Two pins, one above and one below, carry the door of a laboratory oven and let it turn 220°. Each is put in from outside, and taking both out frees the door. Distances run outward along the axis from the floor of the socket in the door.

- Socket: 8 mm in diameter, from 0 to 8 mm. Behind its floor is an M6 thread, 12 mm deep.
- Door sheet: 8 to 9.5 mm, hole 8.5 mm.
- Gap: 9.5 to 11 mm. At the lower pin a thrust washer with an 8.2 mm bore fills it.
- Fixed bracket with a bronze bush: 11 to 15 mm, bore 8 mm. The pin turns with the door.
- The pin must not clamp the bracket.
- A hard shove on the open door puts 640 N across the pin at the bush.
- Ten years, about 2,500 runs; wiped with alcohol.
- 2,400 pins a year.

A shoulder screw suits this: the shank is the bearing and the thread only keeps it in place. I turn it from 303 stainless, which cuts freely and withstands the wiping.

The shank is 7.94 mm in diameter, 0.06 mm under the bush's bore, and 16 mm long. Its shoulder seats on the socket's floor, so the head stops 1 mm outside the bracket however hard the screw is tightened, and the door stays free to turn.

The load acts at the bush's middle, 5 mm outside the socket's mouth. Bending there is 640 x 5 / (π x 7.94³ / 32) = 65 MPa, well below the yield of 303.

The M6 end is 10 mm long, with a 2 mm relief under the shoulder so that the shoulder seats squarely. Thread locker keeps it from working loose as the door swings. The head is 12 mm across and 1.8 mm high, wider than the bush's bore, and has a milled slot 1.2 mm wide for a screwdriver.

The model, in FreeCAD:

```python
"""Hinge pin. z runs outward from the underside of the head; the socket's floor lies at z = -16."""

import math
import FreeCAD as App
import Part
from FreeCAD import Vector

DOOR_T = 1.5
HINGE_PIN = 8
HINGE_T = 4
HINGE_GAP = 1.5
HINGE_SOCKET = 8
HINGE_PLAY = 1
HINGE_HEAD, HINGE_HEAD_H, HINGE_SLOT_W, HINGE_SLOT_H = 12, 1.8, 1.2, 1
HINGE_SHANK, HINGE_THREAD = HINGE_PLAY + HINGE_T + HINGE_GAP + DOOR_T + HINGE_SOCKET, 10
EDGE = 0.5  # chamfer on turned pieces


def turned(*points):
    """Round piece from its half section (r, z)."""
    section = [Vector(0, r, z) for r, z in points]
    face = Part.Face(Part.makePolygon(section + section[:1]))
    return face.revolve(Vector(0, 0, 0), Vector(0, 0, 1), 360)


def male_thread(d, pitch, tip, shoulder, relief):
    """Half section of a thread, from its chamfered tip over its relief to the shoulder."""
    way, root = math.copysign(1, shoulder - tip), round(d / 2 - 0.72 * pitch, 1)
    return (root, tip), (d / 2, tip + way * (d / 2 - root)), (d / 2, shoulder - way * relief), (root, shoulder - way * relief), (root, shoulder)


shank, head, bevel = HINGE_PIN / 2 - 0.03, HINGE_HEAD / 2, 0.8
pin = turned((0, -HINGE_SHANK - HINGE_THREAD), *male_thread(6, 1, -HINGE_SHANK - HINGE_THREAD, -HINGE_SHANK, 2), (shank - EDGE, -HINGE_SHANK), (shank, EDGE - HINGE_SHANK),
             (shank, 0), (head, 0), (head, HINGE_HEAD_H - bevel), (head - bevel, HINGE_HEAD_H), (0, HINGE_HEAD_H))

# screwdriver slot, open at both ends and at the top
slot = Part.makeBox(HINGE_SLOT_W, HINGE_HEAD + 2, HINGE_SLOT_H + 1,
                    Vector(-HINGE_SLOT_W / 2, -head - 1, HINGE_HEAD_H - HINGE_SLOT_H))

result = pin.cut(slot)
Part.show(result)
```
